- Hangs a servo motor, shaft up, under a steel ring in a robot's base, in line with the reducer above.
- The ring has a Ø64 H7 bore, with a lead-in 1.5 mm high at 20° to the axis at its lower end, and a flat underside with four M4 threads at radius 43, at ±67.5° and ±157.5°.
- Motor: 60 mm square, Ø50 pilot 3 mm high, four M4 screws on a 70 mm circle at 45° through its 6 mm ears, plugs on the 0° side. Its shaft is 30 mm long, runs in the motor's own shaft seal and must end 22 mm above the ring's underside.
- Everything goes down together through a Ø100 bore.
- The reducer's grease must reach neither the motor nor any screw hole.
- Motor torque peaks at 3.8 N m.
- A thousand a year.

Shaft length fixes the thickness: 30 − 22 = 8 mm between motor and ring. The load is small and alignment is what counts, so I turn it from 6061, with the Ø50 motor bore and the Ø64 spigot cut in one chucking. The spigot stands 9 mm into the ring; the plate is Ø98, to pass the Ø100 bore.

Grease is stopped twice. An O-ring groove runs round the spigot, inboard of all the screws that hold the flange, and a rebate at the mouth of the motor bore takes a second ring, squeezed by the motor's face. The way along the shaft is closed by the motor's own seal.

The motor screws into threads through the full 8 mm. The four clearance holes for the ring lie at radius 43, beyond the flats of the 60 mm case, so their heads can be reached from below with the motor on, and the plug side stays free. The flange is anodised.

The model, in FreeCAD:

```python
"""Motor flange; z = 0 is its face against the motor, and the ring's underside lies at z = 8."""

import math
import FreeCAD as App
import Part
from FreeCAD import Vector

CLEAR = {3: 3.4, 4: 4.5, 5: 5.5, 6: 6.6, 8: 9, 10: 11}  # ISO 273 medium
FIT = 0.02  # taken off a spigot's diameter
LEAD = 0.5  # lead-in chamfers


def polar(r, angle):
    return r * math.cos(math.radians(angle)), r * math.sin(math.radians(angle))


def circle_of(count, d, start=0):
    return [polar(d / 2, start + 360 * k / count) for k in range(count)]


SEAL_GROOVE = (2.1, 1.15)

# AC servo motor
SERVO_PILOT, SERVO_CIRCLE = 50, 70
RING_BORE = 64
FLANGE_D, FLANGE_H, FLANGE_SPIGOT = 98, 8, 9
FLANGE_GROOVE = 4
FLANGE_AT = [polar(43, angle) for angle in (-157.5, -67.5, 67.5, 157.5)]
FLANGE_TAPS_AT = circle_of(4, SERVO_CIRCLE, 45)


def drill(at, d, depth):
    """The holes to cut, with their mouths at z = 0."""
    return [Part.makeCylinder(d / 2, depth, Vector(x, y, 0)) for x, y in at]


def section(points):
    """The half section of a round piece, from (radius, z) points."""
    corners = [Vector(r, 0, z) for r, z in points]
    return Part.Face(Part.makePolygon(corners + corners[:1]))


def seal_rebate(r, z):
    """The O-ring's room at the mouth of a bore that looks down, from the bore out to the face."""
    return [(r, z + SEAL_GROOVE[1]), (r + SEAL_GROOVE[0], z + SEAL_GROOVE[1]), (r + SEAL_GROOVE[0], z)]


def motor_flange_section():
    r, spigot, inner, top = FLANGE_D / 2, (RING_BORE - FIT) / 2, SERVO_PILOT / 2, FLANGE_H + FLANGE_SPIGOT
    return [(r - LEAD, 0), (r, LEAD), (r, FLANGE_H), (spigot, FLANGE_H), (spigot, top - LEAD), (spigot - LEAD, top), (inner, top), *seal_rebate(inner, 0)]


def make_tube(outside, inside, z0, z1):
    base = Vector(0, 0, z0)
    return Part.makeCylinder(outside / 2, z1 - z0, base).cut(Part.makeCylinder(inside / 2, z1 - z0, base))


part = section(motor_flange_section()).revolve(Vector(0, 0, 0), Vector(0, 0, 1), 360)
part = part.cut(make_tube(RING_BORE, RING_BORE - 2 * SEAL_GROOVE[1], FLANGE_H + FLANGE_GROOVE, FLANGE_H + FLANGE_GROOVE + SEAL_GROOVE[0]))
part = part.cut(drill(FLANGE_AT, CLEAR[4], FLANGE_H) + drill(FLANGE_TAPS_AT, 4, FLANGE_H))

result = part
Part.show(result)
```
